- What it does: gives the metal foot plate of a leg exoskeleton grip on a hall floor.
- Foot plate: flat underside; windows take about half its area. Measured from the toe, it is 296 mm long, 128 mm wide from 69 to 115 mm, and 112 mm wide from 177 mm to the heel. It tapers to 92 mm at the toe, before the corners are rounded. Corner radii are 54 mm at the toe and 44 mm at the heel. It is symmetrical about its length.
- On one side a tab sticks out 28 mm beyond that outline, centred 216 mm from the toe. It narrows from 66 mm to 32 mm at its end, where its corners have a 6 mm radius. Two M5 button heads, 18 mm out from the outline and 12 mm apart along the foot, stand 2.75 mm below it and must not touch the floor.
- Load: a wearer of up to 100 kg on one foot; the machine's own weight hangs from above.
- Floor: dry, with drilling dust.
- Needed: 4 a year, for left and right feet.

The screw heads set the thickness. They stand 2.75 mm below the plate, so a 4 mm pad keeps them 1.25 mm off the floor before it is squeezed. The squeeze is small: 100 kg on roughly 0.018 m² of solid plate is about 0.05 MPa.

Rubber gives the grip. The pad is cut from flat sheet on the laser, which needs no mould for four pieces a year.

The outline repeats the plate's, tab and all, and an opening under the tab keeps the screws within reach. The pad has no other holes and runs on under the plate's windows, which closes them from below. Because both faces of the sheet are alike, the same pad, turned over, serves the other foot. It is glued on, so nothing hard reaches the floor while the foot stands flat.

The tab needs rubber too, for when the foot rolls toward it. A pad that stops at the symmetrical outline leaves the screw heads 18 mm beyond its edge and only 1.25 mm up, so a roll of under 4° puts them on the floor. This pad runs out under the whole tab, with one opening round both heads, 24 mm along the foot and 12 mm across. The foot then rolls over the tab's end, 5 mm outside the heads, which lifts them.

The part in OpenSCAD (millimetres):

```openscad
// Sole pad.

$fn = 360;

PAD_T = 4;
BALL_HALF = 64;
HEEL_HALF = 56;
SOLE = [[-216, 46, 54], [-158, BALL_HALF, 70], [-94, BALL_HALF, 80], [-50, HEEL_HALF, 120], [80, HEEL_HALF, 44]];  // y, half width, radius
TAB = [[HEEL_HALF - 2, 34, 0], [HEEL_HALF + 28, 16, 6]];  // x, half width, radius
HEAD_OPENING = [[HEEL_HALF + 12, 12, 5], [HEEL_HALF + 24, 12, 5]];  // likewise, round both screw heads

function unit(v) = v / norm(v);

// The points of an arc of radius r that rounds corner p between its neighbours a and b.
function corner(a, p, b, r) =
    let (
        u = unit(a - p),
        v = unit(b - p),
        half = acos(u * v) / 2,
        centre = p + unit(u + v) * r / sin(half),
        start = p + u * r / tan(half) - centre,
        from = atan2(start[1], start[0]),
        turn = sign(cross(-u, v)) * (180 - 2 * half),
        steps = ceil($fn * abs(turn) / 360)
    )
    [for (i = [0 : steps]) centre + r * [cos(from + turn * i / steps), sin(from + turn * i / steps)]];

// A polygon; the third number rounds that corner.
module outline(points) {
    n = len(points);
    xy = [for (p = points) [p[0], p[1]]];
    polygon([
        for (i = [0 : n - 1])
            each points[i][2] > 0
                ? corner(xy[(i + n - 1) % n], xy[i], xy[(i + 1) % n], points[i][2])
                : [xy[i]]
    ]);
}

// Completes half an outline by its mirror image about the first axis.
function both_sides(points) = concat(
    points,
    [for (i = [len(points) - 1 : -1 : 0]) [points[i][0], -points[i][1], points[i][2]]]
);

// x across the foot from its centre line, y to the back; the toe lies at y = -216.
module sole() {
    outline([for (p = both_sides(SOLE)) [p[1], p[0], p[2]]]);
}

linear_extrude(PAD_T)
    difference() {
        union() {
            sole();
            outline(both_sides(TAB));
        }
        outline(both_sides(HEAD_OPENING));
    }
```
